We need the sheet from which the magnetic core of a ten-pole servo rotor is stacked.

- The core is 22.5 mm long and sits on a shaft seat of 16.04 mm, which must carry 2.3 N m of peak torque without a key.
- Ten magnets with flat backs stand round it, each 8.3 mm wide and 2.53 mm thick in the middle, on a 0.02 mm bond.
- A thin sleeve with a 33.7 mm bore slides over the magnets afterwards.
- The magnets must be evenly spaced without a separate fixture.
- The core is handled and pressed on as one piece.
- Speed up to 6000 rpm, with twelve stator slots passing; temperature about 105 °C.
- 44 of these sheets go into a motor, closed by one end sheet: 4.4 million a year.

Passing slots make the flux ripple, so the core is stacked from 0.5 mm electrical steel. A progressive die is the natural tool for millions of sheets, and it can deliver finished packs.

The outline is a decagon with flats 14.2 mm from the axis. Bond and magnet then reach 16.75 mm, which leaves 0.1 mm under the sleeve. A rib 0.8 mm wide stands at each corner and rises 0.5 mm beyond it. It leaves about 0.05 mm beside each magnet, so the ribs do the spacing.

The 16 mm bore grips the shaft with 0.04 mm. Five half-sheared dimples, 1.2 mm wide and 0.25 deep, lock each sheet into the next. They lie at 11 mm radius under the middle of every second magnet, where little flux runs round the ring. The 6.2 mm of iron between bore and flat carries half a pole's flux at roughly 0.6 T.

The model, in CadQuery:

```python
"""Rotor lamination."""

import math
import cadquery as cq

SHEET = 0.5
DIMPLE_D = 1.2
DIMPLE_H = 0.25
DIMPLE_GRIP = 0.02
POLES, CORE_BORE, CORE_FLAT, CORE_RIB_W, CORE_RIB_H, CORE_DIMPLE_R = 10, 16, 14.2, 0.8, 0.5, 11


def polar(radius, angle):
    return radius * math.cos(math.radians(angle)), radius * math.sin(math.radians(angle))


ROTOR_DIMPLES = [polar(CORE_DIMPLE_R, 90 + 720 / POLES * k) for k in range(POLES // 2)]


def rotor_section(height):
    """A flat for each magnet, and a rib between two flats."""
    corner = CORE_FLAT / math.cos(math.pi / POLES)
    ribs = (
        cq.Workplane("XY")
        .polarArray(corner - CORE_RIB_H, 0, 360, POLES)
        .rect(4 * CORE_RIB_H, CORE_RIB_W)
        .extrude(height)
        .edges("|Z")
        .fillet(0.25)
    )
    return (
        cq.Workplane("XY")
        .polygon(POLES, 2 * corner)
        .circle(CORE_BORE / 2)
        .extrude(height)
        .union(ribs)
    )


dimples = ROTOR_DIMPLES
last = False

sheet = rotor_section(SHEET).cut(
    cq.Workplane("XY")
    .pushPoints(dimples)
    .circle(DIMPLE_D / 2)
    .extrude(SHEET if last else DIMPLE_H)
)
if not last:
    sheet = sheet.union(
        cq.Workplane("XY", origin=(0, 0, SHEET))
        .pushPoints(dimples)
        .circle((DIMPLE_D + DIMPLE_GRIP) / 2)
        .extrude(DIMPLE_H)
    )

result = sheet
```
